Close the ends of the square tube that carries the welding heads. The tube is 150 x 150 mm with a 5 mm wall and 10 mm outer corner radius, and lies level. A mounting plate is welded along its underside and will be cut flush with whatever you fit.

Spatter, dust and water drips must stay out of the tube. The closure carries no load, but it goes on before painting and the tube is shut for good afterwards. People guide the beam into the machine by its ends. Two per beam, 24 a year.

Nothing loads this part, so it only has to weld well and last. I use 6.35 mm S235 plate, a little thicker than the tube's wall, so the edge doesn't burn away while the seam is run.

The outline copies the tube, 150 mm square with 10 mm corners, so nothing stands out at the ends where people take hold. It is laser cut and tumbled to take the sharpness off.

A tube closed at both ends traps air, which expands under the torch and blows through the last bit of seam. One 8 mm hole lets it out. It sits 50 mm below the centre, but at any height an open hole lets in dust and the water that runs down the face. So once all the beam's seams have cooled, the hole in each cap is welded shut and ground flush, before the beam is painted. One short weld hardly warms the air in the tube, so the last hole closes without blowing through.

CAD program (build123d, mm):

```python
"""Head beam cap, drawn lying flat. On the beam, y points up and z along the tube."""

from build123d import *

T6 = 6.35
UP = (0, 0, 1)
HEAD_BEAM = (150, 150, 5)
outline = (HEAD_BEAM[0], HEAD_BEAM[1], 2 * HEAD_BEAM[2])
t = T6
holes = [(8, [(0, -50)])]  # vent while the seams are run; then welded shut and ground flush, before painting
windows = ()
slots = ()

with BuildPart() as flat:
    with BuildSketch():
        if isinstance(outline, list):
            Polygon(*outline, align=None)
        elif len(outline) == 3:
            RectangleRounded(*outline)
        else:
            Rectangle(*outline)
        for d, spots in holes:
            with Locations(spots):
                Circle(d / 2, mode=Mode.SUBTRACT)
        for x, y, w, h, r in windows:
            with Locations((x, y)):
                RectangleRounded(w, h, r, mode=Mode.SUBTRACT)
        for length, width, angle, spots in slots:
            with Locations(spots):
                SlotOverall(length, width, rotation=angle, mode=Mode.SUBTRACT)
    extrude(amount=t, dir=UP)

result = flat.part
```
